Two worm drives move the thumb of a prosthetic hand, and this piece closes the front of each aluminium housing, carries the worm's front end and takes its forward thrust. The housing's mouth is the datum: it has an M12 x 0.5 thread 4 mm deep, and the hardened worm's 7.4 mm thrust shoulder must be stopped 3 mm inside it, to leave the worm 0.1 mm of end play; a 3.97 mm journal goes on from the shoulder to 0.5 mm outside the mouth. A 50 N knock on the thumb's end, which its coupled tip makes work on a lever of 120 mm, puts 600 N on the worm through a wheel of 10 mm pitch radius, a soft rubber skin folds past the mouth and leaves about 1 mm of height, and 400 a year are wanted.

One piece can be bearing, thrust face and lid if it is made of a bearing metal, so I turn it from phosphor bronze. The 4 mm bore carries the journal. The inner face takes the thrust: between journal and shoulder it has about 30 mm², so 600 N gives 20 MPa.

End play of 0.1 mm shouldn't depend on a fitter's feel. A 13 mm flange stops the cap on the housing's mouth, exactly 3 mm from the thrust face, and the cap is simply screwed home. The worm's shoulder rubs on it both ways round and could unscrew it, so the thread takes medium thread lock, kept clear of the bore. A relief under the flange lets it seat without the thread running out against it.

A hexagon on top would need height that the rubber skin doesn't leave. The flange is 0.8 mm thick, with a 0.5 mm chamfer where the rubber folds round it. Two 1.5 mm blind holes take a pin spanner, and 1.5 mm of bronze remains between them and the thrust face.

The part in CadQuery (millimetres):

```python
"""Worm cap."""

import cadquery as cq

JOURNAL_D = 4
CAP_D, CAP_L, CAP_FLANGE, CAP_HOLES = 12, 3, (13, 0.8), (1.5, 2.3, 4)  # holes for a pin spanner: diameter, depth, radius
CAP_CHAMFER = 0.5  # on the flange, where the rubber skin folds round it


def worm_cap_profile():
    """From the thrust face: M12 x 0.5 thread, relief and flange."""
    r, flange, top = CAP_D / 2, CAP_FLANGE[0] / 2, CAP_L + CAP_FLANGE[1]
    return [(JOURNAL_D / 2, 0), (r - 0.3, 0), (r, 0.3), (r, CAP_L - 0.8), (r - 0.4, CAP_L - 0.8), (r - 0.4, CAP_L), (flange, CAP_L),
            (flange, top - CAP_CHAMFER), (flange - CAP_CHAMFER, top), (JOURNAL_D / 2, top)]


cap = cq.Workplane("XZ").polyline(worm_cap_profile()).close().revolve(360, (0, 0, 0), (0, 1, 0))

holes = (
    cq.Workplane("XY", origin=(0, 0, CAP_L + CAP_FLANGE[1]))
    .pushPoints([(side * CAP_HOLES[2], 0) for side in (1, -1)])
    .circle(CAP_HOLES[0] / 2)
    .extrude(-CAP_HOLES[1])
)

result = cap.cut(holes)
```
